In a metal-geared micro servo, this pinion and a wheel fixed to it form one compound gear on a stationary pin. Heights are from the wheel's underside.

- Pin: hardened steel, 1.2 mm. The gear spins on it at about 4,800 rpm, greased.
- Own wheel: 1.0 thick, from height 0, with a hole that can be made to suit.
- Below: a fixed boss round the pin, top at -0.05, which carries this gear.
- Driven wheel: 46 teeth, module 0.2, 20°, shift -0.3, at 5.8 mm centres, between heights 1.8 and 2.9; it floats 0.2. The reduction is 46:12.
- Another gear rides above on the same pin, underside at 3.4. It rests on this one and must not sink by more than 0.1.
- Torque from the wheel is 5.6 mN·m at stall, reversing.

We need 500,000 a year.

The reduction sets 12 teeth; a shift of +0.3 keeps the centres and leaves 0.4 mm of wall between root and bore. At stall the teeth carry 5.6 / 1.2 = 4.7 N, or about 4.7 / (1.1 × 0.2 × 0.35) = 61 MPa. Brass takes that and runs well on a hardened pin. Drawn pinion wire supplies the teeth, so the lathe cuts just the stub, the bore and the length.

For the bottom 1.0 mm the teeth are turned down from 2.92 to 2.6. This stub presses into a toothed socket in the wheel: the teeth carry the torque, and the step above is a shoulder for the wheel.

Pressing squeezes the stub, which could use up the 0.03 of running play. So the bore is 1.23 above, but relieved to 1.3 under the wheel.

The length is 3.35, which leaves the gear above 0.05 to drop onto this one. This one can itself sink 0.05 to its boss, which makes 0.1 in all. That is the whole of what is allowed, so the length is held to +0.05/0.

The model, in CadQuery:

```python
"""First pinion."""

import math
import cadquery as cq

LEAD_IN, BREAK = 0.2, 0.1  # chamfers
RUN = 0.03
CENTRES = 5.8
OUTPUT_X = 5.3
PIN_X = OUTPUT_X - CENTRES


class Teeth:
    """Involute teeth of 20 degrees; the first is centred on +X."""

    def __init__(self, module, count, shift, backlash, angle=20):
        self.module = module
        self.count = count
        self.shift = shift
        self.backlash = backlash
        self.angle = angle

    @property
    def tip_d(self):
        return self.module * (self.count + 2 + 2 * self.shift)

    @property
    def root_d(self):
        return self.module * (self.count - 2.5 + 2 * self.shift)

    @property
    def base_d(self):
        return self.module * self.count * math.cos(math.radians(self.angle))

    @property
    def half_pitch(self):
        return 180 / self.count

    def half_tooth(self, d):
        """The angle from a tooth's middle to its flank, on the circle of diameter d."""
        a, b = math.radians(self.angle), math.acos(min(self.base_d / d, 1))
        thick = math.pi / 2 + 2 * self.shift * math.tan(a) - self.backlash / self.module
        return math.degrees(thick / self.count + math.tan(a) - a - math.tan(b) + b)


PINION_PLAY, WHEEL_PLAY = 0.005, 0.025
FIRST_TEETH = Teeth(0.2, 47, -0.4, WHEEL_PLAY)
FIRST_PINION_TEETH = Teeth(0.2, 12, 0.3, PINION_PLAY)


class Gear:
    """A compound gear: a wheel, pressed on the turned-down teeth of its pinion. The bore is relieved under the wheel, where the press closes it."""

    def __init__(self, x, z, wheel, wheel_t, pinion, length, stub_d, bore, relief_d):
        self.x = x
        self.z = z
        self.wheel = wheel
        self.wheel_t = wheel_t
        self.pinion = pinion
        self.length = length
        self.stub_d = stub_d
        self.bore = bore
        self.relief_d = relief_d


PIN_D = 1.2
GEAR_1 = Gear(PIN_X, 16.1, FIRST_TEETH, 1.0, FIRST_PINION_TEETH, 3.35, 2.6, PIN_D + RUN, 1.3)
DRILL_POINT = 118


def polar(r, degrees):
    return r * math.cos(math.radians(degrees)), r * math.sin(math.radians(degrees))


def drill_point(d):
    return d / 2 / math.tan(math.radians(DRILL_POINT / 2))


def toothed(teeth):
    """A gear's section. Each gap ends in a round root, below the reach of the mating tips."""
    foot = max(teeth.root_d + teeth.module / 2, teeth.base_d)
    flank = (foot, (2 * foot + teeth.tip_d) / 3, teeth.tip_d)
    outline = cq.Workplane("XY").moveTo(*polar(foot / 2, -teeth.half_tooth(foot)))
    for k in range(teeth.count):
        middle = 2 * k * teeth.half_pitch
        rise, fall = ([polar(d / 2, middle + side * teeth.half_tooth(d)) for d in flank] for side in (-1, 1))
        outline = (
            outline.threePointArc(rise[1], rise[2])
            .threePointArc(polar(teeth.tip_d / 2, middle), fall[2])
            .threePointArc(fall[1], fall[0])
            .threePointArc(
                polar(teeth.root_d / 2, middle + teeth.half_pitch),
                polar(foot / 2, middle + 2 * teeth.half_pitch - teeth.half_tooth(foot)),
            )
        )
    return outline.close()


def turned(profile):
    """The half section of a round piece, from (diameter, z) pairs."""
    return cq.Workplane("XZ").polyline([(d / 2, z) for d, z in profile]).close()


def pinion_blank(gear):
    tip = gear.pinion.tip_d
    return [(gear.stub_d - 2 * BREAK, 0), (gear.stub_d, BREAK), (gear.stub_d, gear.wheel_t), (tip, gear.wheel_t), (tip, gear.length)]


gear = GEAR_1

relief = gear.wheel_t + LEAD_IN
bore = [(gear.bore, gear.length), (gear.bore, relief + drill_point(gear.relief_d - gear.bore)), (gear.relief_d, relief), (gear.relief_d, BREAK), (gear.relief_d + 2 * BREAK, 0)]
pinion = (
    turned([*pinion_blank(gear), *bore])
    .revolve(360, (0, 0, 0), (0, 1, 0))
    .intersect(toothed(gear.pinion).extrude(gear.length))
)

result = pinion
```
